Two steel plates clamp a disc to hold a robot's joint when its motor has no power. This part is the disc's friction ring. Datum: axis and the disc's middle plane.
- Core: steel sheet 1.5 mm thick, radius 31.3, with eight half-round notches of 2.5 mm radius in its rim; its toothed bore reaches radius 19.8 and must stay clean.
- Clamping force: 288 N, on both faces.
- Holding torque: at least 5 N m, standing still.
- Finished thickness over both faces: 5.5 mm, flat and parallel, as the released gap is only 0.2 mm.
- Wear allowance: 0.1 mm a face.
- Fixed posts stand outside it, from radius 34.
- Warm and dry; 20,000 a year.

Torque grows with radius, so the ring sits as far out as the posts allow: 33.3 mm, 0.7 mm clear of them. Its bore is 27 mm in radius, well away from the teeth. The mean radius is then 30.2 mm. Phenolic friction compound with a friction of 0.35 holds 288 x 2 x 0.35 x 0.0302 = 6.1 N m, and 5 N m still needs only 0.29. The pressure is 0.24 MPa.

The compound is hot pressed round the core in one shot. It flows through the notches and closes 2 mm outside the rim, so both faces are one body and can't peel off singly.

The outer edge slopes 1° each way from the middle plane, where the mould parts. Pressing alone won't hold a 0.2 mm gap, so both sides are moulded with stock and faced to 5.5 mm. That leaves 2 mm over the core, far more than the wear.

CAD program (build123d, mm):

```python
"""Brake lining, as faced. Both friction faces, joined round the rim of the carrier (the steel core) and through its notches.

z = 0 is one friction face, so the disc's middle plane lies at z = 2.75. As moulded, the ring has stock on each face; here stock is 0.
"""

from math import radians, tan
from build123d import *

CARRIER_T, CARRIER_R, LINING_T, LINING_R, LINING_BORE_R = 1.5, 31.3, 2, 33.3, 27  # the lining is moulded round the carrier's rim, then faced on both sides
CARRIER_NOTCHES, CARRIER_NOTCH = 8, 5  # they key it
DISC_T = CARRIER_T + 2 * LINING_T


def outline(points, plane=Plane.XY):
    """A sketch through corners (x, y), or (x, y, radius) where they are rounded."""
    if sum(a[0] * b[1] - b[0] * a[1] for a, b in zip(points, points[1:] + points[:1])) < 0:
        points = points[::-1]
    with BuildSketch() as sketch:
        Polygon(*[p[:2] for p in points], align=None)
        for x, y, radius in (p for p in points if len(p) == 3):
            fillet(sketch.vertices().sort_by_distance((x, y, 0))[0], radius)
    return plane * sketch.sketch


def section(points):
    """The half section (radius, z) of a round piece."""
    return outline(points, Plane.XZ)


def level(z):
    return Plane.XY.offset(z)


def carrier_rim():
    with BuildSketch() as sketch:
        Circle(CARRIER_R)
        with PolarLocations(CARRIER_R, CARRIER_NOTCHES, 180 / CARRIER_NOTCHES):
            Circle(CARRIER_NOTCH / 2, mode=Mode.SUBTRACT)
        fillet([v for v in sketch.vertices() if Vector(v).length > CARRIER_R - 0.01 and abs(v.Y) > 0.1], 1)
    return sketch.sketch


stock = 0.0

with BuildPart() as lining:
    edge = LINING_R - (DISC_T / 2 + stock) * tan(radians(1))
    revolve(section([(LINING_BORE_R, -stock), (edge, -stock), (LINING_R, DISC_T / 2), (edge, DISC_T + stock), (LINING_BORE_R, DISC_T + stock)]), Axis.Z)
    extrude(level(LINING_T) * carrier_rim(), amount=CARRIER_T, dir=(0, 0, 1), mode=Mode.SUBTRACT)

result = lining.part
```
